The left aileron of a 2 m aircraft banks it by moving 20° up and 15° down. Quantity: 1,500 a year.

Measure from the hinge axis. It fills a gap in the wing 342 long and carries on the wing's section: 18 thick at the hinge inboard and 16 outboard, tapering to 3 at the trailing edge, 59 and 51 behind the axis.

The control horn sits underneath, 130 from the inner end. Its foot, 24 wide, reaches from 5 to 32 behind the axis with its top face 2 below it. Four pegs, Ø3 and 3.5 high, stand up from it at ±8.5 across, 10 and 19 back. Three hinges lie 105 inboard and 45 and 185 outboard of the horn. Each has a Ø4 knuckle, 5 wide, on the axis and a Ø2.5 point that reaches 16 back.

Air turns it with up to 0.1 N·m, which the horn holds. A heavy surface would flutter.

Low weight behind the hinge matters most, so it is one solid moulding of rigid polyurethane foam. At this thickness a hollow would save little and weaken the horn's seat.

It is 340 mm long, 1 mm short of the gap at each end. The nose begins 0.5 mm behind the axis and is bevelled 30° both above and below. The largest movement is 20°, so neither corner touches the wing.

The horn takes the whole 0.1 N·m in one place. Its foot lies in a recess 24.4 mm wide, and four peg holes, 3.1 mm across and 3.6 mm deep, carry the push into the foam in shear instead of peeling the glue.

Notches 6 mm wide clear the hinge knuckles. The holes for the hinge points are 2.6 mm, which leaves room for glue, and end 17 mm behind the axis. They are drilled in a jig after moulding, because all three must lie on one line.

The model, in CadQuery:

```python
"""Aileron left. The origin is on the hinge axis at the horn: x runs outboard, y forward and z down, so the horn's recess is at +z."""

import math
import cadquery as cq

GLUE = 0.05  # bond line, a side
KINK_X, CAMBER = 420, 0.035
EDGE_T = 3  # trailing edges are blunt so that the foam fills them
WING = [(KINK_X, 0, 250, 0, 0.13), (910, -42, 204, 29, 0.13)]
AILERON_X, AILERON_HORN_X, AILERON_HINGE = (560, 900), 690, 0.75
HINGE_GAP, HINGE_BEVEL, HINGE_D, HINGE_L, KNUCKLE_D, KNUCKLE_W = 0.5, 30, 2.5, 16, 4, 5
HINGES = [(x, 0) for x in (-105, 45, 185)]
HORN_SEAT = 2
HORN_W = 24
HORN_Y = (-32, -5)
HORN_PEGS, HORN_PEG_D, HORN_PEG_H = [(s * 8.5, y) for s in (1, -1) for y in (-10, -19)], 3, 3.5


def row_at(rows, place):
    """A table's row between its two rows."""
    a, b = rows
    return tuple(u + (v - u) * (place - a[0]) / (b[0] - a[0]) for u, v in zip(a, b))


def foil_point(station, u, side, camber=0):
    """A point of a four-digit wing section at the share u of its chord: upper face (1), mean line (0) or lower face (-1)."""
    x, lead, chord, rise, thick = station
    half = 5 * thick * chord * (0.2969 * u**0.5 - 0.126 * u - 0.3516 * u**2 + 0.2843 * u**3 - 0.1036 * u**4) + EDGE_T / 2 * u
    mean = camber * chord * (u * (0.8 - u) / 0.16 if u < 0.4 else (0.2 + 0.8 * u - u * u) / 0.36)
    return cq.Vector(x, lead - u * chord, rise + mean + side * half)


def foil(station, camber=0):
    points = [foil_point(station, 1 - math.cos(k * math.pi / 24), -1 if k > 0 else 1, camber) for k in range(-12, 13)]
    return cq.Wire.assembleEdges(
        [cq.Edge.makeSpline(points, parameters=list(range(25))), cq.Edge.makeLine(points[-1], points[0])]
    )


def aileron_frame():
    """x along the hinge axis, y forward."""
    a, b = (foil_point(row_at(WING, x), AILERON_HINGE, 0, CAMBER) for x in AILERON_X)
    way = (b - a).normalized()
    origin = a + (b - a) * ((AILERON_HORN_X - AILERON_X[0]) / (AILERON_X[1] - AILERON_X[0]))
    return cq.Location(cq.Plane(origin=origin, xDir=way, normal=way.cross(cq.Vector(0, 1, 0))))


AILERON_SPAN = tuple(x - AILERON_HORN_X for x in AILERON_X)

skin = cq.Solid.makeLoft([foil(s, CAMBER) for s in WING], True).moved(aileron_frame().inverse)

# The control surface is cut from the skin, with a bevelled nose
nose = [(-HINGE_GAP, 1), (-HINGE_GAP - 20 * math.tan(math.radians(HINGE_BEVEL)), 21), (-120, 21)]
envelope = (
    cq.Workplane("YZ", origin=(AILERON_SPAN[0], 0, 0))
    .polyline(nose + [(y, -z) for y, z in nose[::-1]])
    .close()
    .extrude(AILERON_SPAN[1] - AILERON_SPAN[0])
)
aileron = cq.Workplane(obj=skin).intersect(envelope)

# Notches for the hinge knuckles
notches = cq.Workplane("XY").pushPoints(HINGES).box(KNUCKLE_W + 1, KNUCKLE_D + 2, 30)
aileron = aileron.cut(notches)

# Horn seat and its peg holes
seat = (
    cq.Workplane("XY")
    .box(HORN_W + 0.4, 0.2 - HORN_Y[0], 15 - HORN_SEAT, centered=(True, False, False))
    .translate((0, HORN_Y[0] - 0.2, -15))
)
pegs = (
    cq.Workplane("XY", origin=(0, 0, -HORN_SEAT))
    .pushPoints(HORN_PEGS)
    .circle(HORN_PEG_D / 2 + GLUE)
    .extrude(HORN_PEG_H + 0.1)
)
aileron = aileron.cut(seat).cut(pegs)

# Holes for the hinge points
hinge_holes = (
    cq.Workplane("XZ", origin=(0, -KNUCKLE_D / 2 + 0, 0))
    .pushPoints(HINGES)
    .circle(HINGE_D / 2 + GLUE)
    .extrude(HINGE_L + 1 - KNUCKLE_D / 2)
)
aileron = aileron.cut(hinge_holes)

result = aileron.mirror("XY")
```
